Please draw the small level plate that stands out on both sides of a model aircraft's fin.

The fin is foam, about 7 mm thick at that height. It has a slot right through it, 48 mm long fore and aft and 1.5 mm high, closed at both ends. The plate is pushed in from one side until it is central, and stays there for good. Take the middle of the slot's front end as datum.

It lives outdoors in full sun. Hands catch on it when the hatch below is lifted, so allow 10 N up or down at either tip. Yearly need: 3,000.

Sun decides the material: ASA keeps its colour and toughness outdoors. At this volume a small injection mould is worthwhile, and a flat plate parts at its mid-plane.

Length and thickness follow the slot, 48 × 1.5 mm. The span is 39 mm, so about 16 mm stands out on each side. There, 10 N at the tip bends a section of 48 × 1.5 mm: 10 × 16 / (48 × 1.5² / 6) = 9 MPa, far below what ASA bears.

In plan the front is 10 mm wide and widens to the full span over 26 mm, so grass and fingers slide off. Behind that the sides run straight aft. All corners have a radius of 1.5 mm. The gate sits in the middle of the front edge, where the foam hides its mark. Glue in the slot holds the plate.

The model, in build123d:

```python
"""Fin crosspiece."""

from build123d import *

CROSS_T = 1.5
CROSS_SPAN = 39
CROSS_Y = (202, 250)
CROSS_TIP_Y = 228


def outline(points, radius=0):
    """A polygon with rounded corners."""
    with BuildSketch() as sketch:
        Polygon(*points, align=None)
        if radius:
            fillet(sketch.vertices(), radius)
    return sketch.sketch


def both_sides(half):
    """The corners of a shape that is symmetric about x = 0."""
    return [*half, *[(-x, y) for x, y in reversed(half)]]


with BuildPart() as cross:
    half = [(5, CROSS_Y[0]), (CROSS_SPAN / 2, CROSS_TIP_Y), (CROSS_SPAN / 2, CROSS_Y[1])]
    extrude(outline([(x, y - CROSS_Y[0]) for x, y in both_sides(half)], 1.5), CROSS_T / 2, both=True)

result = cross.part
```
